A small screwdriver that folds into the tail of a multi-tool. Datum: its pivot, x along the opened tool, its back toward -y.

- Turns on a 5.95 mm barrel, in a layer 2.43 mm thick.
- A back spring lies along y = -4.7 and ends at x = 3.5, where it is 1.4 mm high. It presses with about 55 N, and 120 N when lifted 0.5 mm further; more would overstrain it.
- The spring must hold the tool open, and shut after a turn of 170°. Its end can take thrust.
- Tip 0.6 mm thick to ISO 2380, at least 15 mm beyond the handle, which ends 16 mm from the pivot.
- Opened by fingernail at its back, about 20 mm from the pivot.
- Length from the pivot: at most 40 mm.
- Carried in damp pockets; 60,000 a year.

The spring sets the shape of the tang. It is a round cam of 5.2 mm radius with two flats 4.7 mm from the centre, 170° apart. Turning the tool lifts the spring by just the 0.5 mm allowed, and each flat holds one end position. A shoulder at x = 3.5, 1.5 mm high, butts on the spring's end and takes the working thrust.

The tool is blanked from 420 stainless strip, hardened and ground to 2.4 mm. It reaches 35.8 mm, about 20 mm past the handle. From x = 29 both faces taper to the 0.6 mm tip. The tip is 4.5 mm wide, with rounded corners.

A nick 13 mm long and 0.8 mm deep is cut in each face. Its wall toward the back is square, so the nail doesn't slide off.

CAD program (FreeCAD, mm):

```python
"""Narrow driver."""

import FreeCAD as App
import Part
from FreeCAD import Vector
import math

TOOL_T = 2.4
BORE = 6
TOOL_OPEN = 5
TOOL_SHUT = {"Narrow driver": 175, "Wide driver": 170, "Can opener": 174}  # the middle one shows its nick over its neighbour
TOOL_SPINE, CAM_R, CAM_FLAT, SHOULDER_X, KICK_X = -6.2, 5.2, 4.7, 3.5, 9  # tangs
NARROW = [(35.8, TOOL_SPINE, 0.8), (35.8, -1.7, 1.2), (10, -1, 4), (6.6, 1.8, 2), (10.3, 6, 0.4)]
TIPS = {"Can opener": (28.5, 0.5), "Narrow driver": (29, 0.6), "Wide driver": (28.5, 1)}  # where the grind starts, and the tip's thickness to ISO 2380
NICK_L, NICK_DEPTH, NICK_Y, NICK_SLOPE = 13, 0.8, -5.2, 30
NICK_X = {"Can opener": 18.6, "Narrow driver": 21.6, "Wide driver": 20.5}
NICK_SIDES = {"Can opener": [1], "Narrow driver": [1, -1], "Wide driver": [-1]}
NICK_R = (NICK_L**2 / 4 + NICK_DEPTH**2) / (2 * NICK_DEPTH)


def turned(point, angle):
    x, y = point
    c, s = math.cos(math.radians(angle)), math.sin(math.radians(angle))
    return (x * c - y * s, x * s + y * c)


def prism(points, direction):
    return Part.Face(Part.makePolygon(points + points[:1])).extrude(direction)


def tool_blank(name, corners):
    """A tool on its tang: a cam with flats for open and shut, and a shoulder for the spring's end."""
    swing = TOOL_SHUT[name] - TOOL_OPEN
    cam = Part.makeCylinder(CAM_R, TOOL_T, Vector(0, 0, -TOOL_T / 2))
    for angle in (0, swing):
        flat = Part.makeBox(2 * CAM_R, 2, 2 * TOOL_T, Vector(-CAM_R, -CAM_FLAT - 2, -TOOL_T))
        cam = cam.cut(flat.rotated(Vector(0, 0, 0), Vector(0, 0, 1), -angle))

    shut_flat = [turned((x, -CAM_FLAT), -swing) for x in (-KICK_X, 0)]
    points = [(0, -CAM_FLAT), (SHOULDER_X, -CAM_FLAT), (SHOULDER_X, TOOL_SPINE), *[c[:2] for c in corners], *shut_flat]
    blade = prism([Vector(x, y, -TOOL_T / 2) for x, y in points], Vector(0, 0, TOOL_T))
    for x, y, radius in corners:
        corner = Vector(x, y, 0)
        edge = min(blade.Edges, key=lambda e: e.CenterOfMass.distanceToPoint(corner))
        blade = blade.makeFillet(radius, [edge])
    return cam.fuse(blade).removeSplitter()


def tip_slope(name, corners, sides):
    start, thickness = TIPS[name]
    return (TOOL_T - thickness) / len(sides) / (max(c[0] for c in corners) - start)


name = "Narrow driver"
corners = NARROW
tip_sides = [1, -1]

half, start = TOOL_T / 2, TIPS[name][0]
slope = tip_slope(name, corners, tip_sides)

tool = tool_blank(name, corners)
tool = tool.cut(Part.makeCylinder(BORE / 2, 2 * TOOL_T, Vector(0, 0, -TOOL_T)))

for side in tip_sides:
    grind = prism(
        [
            Vector(start - 0.5, -8, side * (half + 0.5 * slope)),
            Vector(start + 8, -8, side * (half - 8 * slope)),
            Vector(start + 8, -8, side * (half + 3)),
            Vector(start - 0.5, -8, side * (half + 3)),
        ],
        Vector(0, 16, 0),
    )
    tool = tool.cut(grind)

for side in NICK_SIDES[name]:
    nick = Part.makeCone(
        NICK_R,
        NICK_R - 2 * NICK_DEPTH,
        2 * NICK_DEPTH / math.tan(math.radians(NICK_SLOPE)),
        Vector(NICK_X[name], NICK_Y, side * (half + NICK_R - NICK_DEPTH)),
        Vector(0, 1, 0),
    )
    tool = tool.cut(nick)

result = tool
Part.show(result)
```
